Each rotor motor of a spraying drone needs a plate that carries it on the end of its arm. Datum: motor axis on the plate's top; x outward along the arm; mm.

- Motor: base 50 across, rotating bell 69 across, four M4 threads on a 32 circle at 45° to the arm. Its shaft end sticks out 2.5 below the base, with a ring 12 across.
- Motor cooling: 8 mm vents in the base at radius 19.5, at 0, 90, 180 and 270°.
- Motor plug: 20.8 wide in y and 8.2 in x, passing down at x = 27.5.
- Supports below, with M3 threads: two tube clamps, 42 wide, at x = -54 and -26, y = ±16.5; two posts at x = 27, y = ±17.5.
- Loads: 80 N thrust, 2.6 N m torque, or a 100 N push down.
- Outdoors, wet.
- 800 a year.

Nothing on this plate has to leave its plane, so it is laser-cut from 3 mm 6061-T6, tumbled and anodised.

The outline is a 74 mm disc, slightly wider than the motor's bell, with a 43 mm tail over the two clamps. A 15 mm radius blends the tail into the disc, where the bending passes.

The outer clamp's screw line is the section to check. A 100 N push, 26 mm away, bends about 46 mm of net width to 38 MPa, even without help from the outer posts.

A 15 mm centre hole clears the shaft end. Three 8 mm holes lie under the motor's vents at 90, 180 and 270°, so that air can pass. On the fourth side a 22 x 9 mm slot lets the motor's plug through, and the motor comes off without cutting its leads.

The part in CadQuery (millimetres):

```python
"""Motor plate. Its underside lies on z = 0; the motor stands on its top, at z = 3."""

import math
import cadquery as cq

PLATE = 3
POD_D = 74
POD_TAIL = 60
POD_W = 43
POD_CLAMP_X = (-54, -26)
POD_SCREW_Y = 16.5
POD_SPACERS = [(27, -17.5), (27, 17.5)]
POD_SCREWS = [(x, y) for x in POD_CLAMP_X for y in (-POD_SCREW_Y, POD_SCREW_Y)] + POD_SPACERS
PHASE_X, PHASE_SLOT, SHAFT_ROOM = 27.5, (22, 9), 15
MOTOR_PCD = 32
BASE_VENT_R = 19.5
BASE_VENT_D = 8
CLEAR = {3: 3.4, 4: 4.5, 5: 5.5}


def sin(a):
    return math.sin(math.radians(a))


def cos(a):
    return math.cos(math.radians(a))


MOTOR_SCREWS = [(MOTOR_PCD / 2 * cos(a), MOTOR_PCD / 2 * sin(a)) for a in (45, 135, 225, 315)]


def pod_outline():
    r, neck_r = POD_D / 2, 15
    # centre of the neck's fillet, and where it meets the round
    neck_y = POD_W / 2 + neck_r
    neck_x = -math.sqrt((r + neck_r) ** 2 - neck_y**2)
    x, y = neck_x * r / (r + neck_r), neck_y * r / (r + neck_r)
    return (
        cq.Workplane("XY")
        .moveTo(-POD_TAIL, POD_W / 2)
        .lineTo(neck_x, POD_W / 2)
        .tangentArcPoint((x, y), relative=False)
        .threePointArc((r, 0), (x, -y))
        .tangentArcPoint((neck_x, -POD_W / 2), relative=False)
        .lineTo(-POD_TAIL, -POD_W / 2)
        .close()
    )


phase_slot = (
    cq.Workplane("XY")
    .center(PHASE_X, 0)
    .rect(PHASE_SLOT[1], PHASE_SLOT[0])
    .extrude(PLATE)
    .edges("|Z")
    .fillet(1.5)
)

plate = (
    pod_outline()
    .extrude(PLATE)
    .edges("|Z and <X")
    .fillet(3)
    .faces(">Z")
    .workplane(origin=(0, 0, 0))
    .pushPoints(POD_SCREWS)
    .hole(CLEAR[3])
    .pushPoints([(0, 0)])
    .hole(SHAFT_ROOM)
    .pushPoints(MOTOR_SCREWS)
    .hole(CLEAR[4])
    .polarArray(BASE_VENT_R, 90, 180, 3)
    .hole(BASE_VENT_D)  # under the motor's vents
    .cut(phase_slot)  # passes the motor's plug
)

result = plate
```
